Inside a robot's turning head, one part has to carry the servo that turns it, the controller board and two cable posts.

Datum: neck axis, x toward the face, y left.
- It stands on three M3 spacers on a 41 mm circle, at 0° and ±120°. Two 3 mm dowels on that circle, at ±60°, locate it.
- The servo hangs output down, with its shaft at x = -28.2, y = 0. That distance to the neck's gear must hold within 0.1 mm. Body 22.8 × 12.2 mm, centred at y = -5.3; M2 screws at y = -19.2 and 8.6.
- Its 18 mm horn sweeps up to 90° to each side of straight back, below. Loose leads above must not fall into it.
- Board spacers, M3: x = 15 and 52, y = ±36. Cable posts, M3: (-2, -15.5) and (-7.5, 11).
- Two leads rise on the axis through a 12 mm flange.

The shell leaves a radius of 70 mm. Somebody must be able to check the gear mesh at x = -16 after assembly.

All the interfaces lie in one plane, so a flat plate does it: 2 mm 5052 aluminium, laser-cut and tumbled. Two millimetres is also enough for the servo's M2 threads.

The gear distance is the critical size. The dowel holes are therefore reamed to 3.05 mm and do the locating, while every M3 hole is 3.6 mm and only clamps. The servo drops into a 23.4 × 12.8 mm opening, and its two tapped holes fix it.

At the front the plate is 81 mm wide to reach the board's corners, and its rounded corners stay inside the 70 mm radius. A 21 × 58 mm window under the board saves weight. At the back it runs 21 mm past the servo's shaft, so it roofs the horn's whole sweep and keeps leads out.

An 18 mm hole on the axis passes the leads and their flange. A 6 mm hole at x = -15.5 looks straight down on the mesh.

The part in CadQuery (millimetres):

```python
"""Deck."""

import math
import cadquery as cq

HUB_PCD, HUB_SCREWS = 41, 3
DECK_DOWEL_AZ = 60
DECK_DOWEL_HOLE = 3.05
MODULE = 0.8
WHEEL_TEETH = 40
PINION_TEETH = 30
CENTRE_PLAY = 0.2
LOOM_POST_AT = (-7.5, 11)
DECK_T = 2
DECK_HOLE = 18
DECK_CLEAR = 3.6
DECK_REAR = (21, 12)  # from the neck servo's axis, at the middle and at the sides: the deck covers the horn's sweep
SIGHT_AT, SIGHT_D = (-15.5, 0), 6  # the gears' mesh is seen through the deck
CLAMP_AT = (-2, -15.5)
BOARD_HOLES = [(x, y) for x in (15, 52) for y in (-36, 36)]
SERVO_L = 22.8
SERVO_W = 12.2
SERVO_PITCH = 27.8
SERVO_AXIS = 6.1
SERVO_MID = SERVO_AXIS - SERVO_L / 2
SERVO_HOLES = [SERVO_MID - SERVO_PITCH / 2, SERVO_MID + SERVO_PITCH / 2]
GEAR_CENTRES = MODULE * (WHEEL_TEETH + PINION_TEETH) / 2 + CENTRE_PLAY


def polar(r, angle, centre=(0, 0)):
    return centre[0] + r * math.cos(math.radians(angle)), centre[1] + r * math.sin(math.radians(angle))


HUB_HOLES = [polar(HUB_PCD / 2, 360 * k / HUB_SCREWS) for k in range(HUB_SCREWS)]
DECK_DOWELS = [polar(HUB_PCD / 2, side * DECK_DOWEL_AZ) for side in (-1, 1)]


def rounded_block(x, y, length, width, radius):
    return cq.Workplane("XY", origin=(x, y, 0)).rect(length, width).extrude(DECK_T).edges("|Z").fillet(radius)


def deck_plate():
    """Carries the neck servo behind the spindle and the board before it.."""
    front, side = BOARD_HOLES[-1][0] + 4.5, BOARD_HOLES[-1][1] + 4.5
    half = [(front, side), (BOARD_HOLES[0][0] - 6, side), (-16, 26), (-GEAR_CENTRES - DECK_REAR[1], 26), (-GEAR_CENTRES - DECK_REAR[0], 12)]
    return (
        cq.Workplane("XY")
        .polyline(half + [(x, -y) for x, y in reversed(half)])
        .close()
        .extrude(DECK_T)
        .edges("|Z")
        .fillet(4.5)
        .cut(rounded_block(38, 0, 21, 58, 5))
        .cut(rounded_block(-GEAR_CENTRES, SERVO_MID, SERVO_W + 0.6, SERVO_L + 0.6, 0.5))
    )


DECK_TAPS = [(-GEAR_CENTRES, y) for y in SERVO_HOLES]  # M2

deck = (
    deck_plate()
    .faces(">Z")
    .workplane(origin=(0, 0, 0))
    .pushPoints([(0, 0)])
    .hole(DECK_HOLE)
    .pushPoints([*HUB_HOLES, *BOARD_HOLES, CLAMP_AT, LOOM_POST_AT])
    .hole(DECK_CLEAR)
    .pushPoints([SIGHT_AT])
    .hole(SIGHT_D)
    .pushPoints(DECK_TAPS)
    .hole(2)
    .pushPoints(DECK_DOWELS)
    .hole(DECK_DOWEL_HOLE)
)

result = deck
```
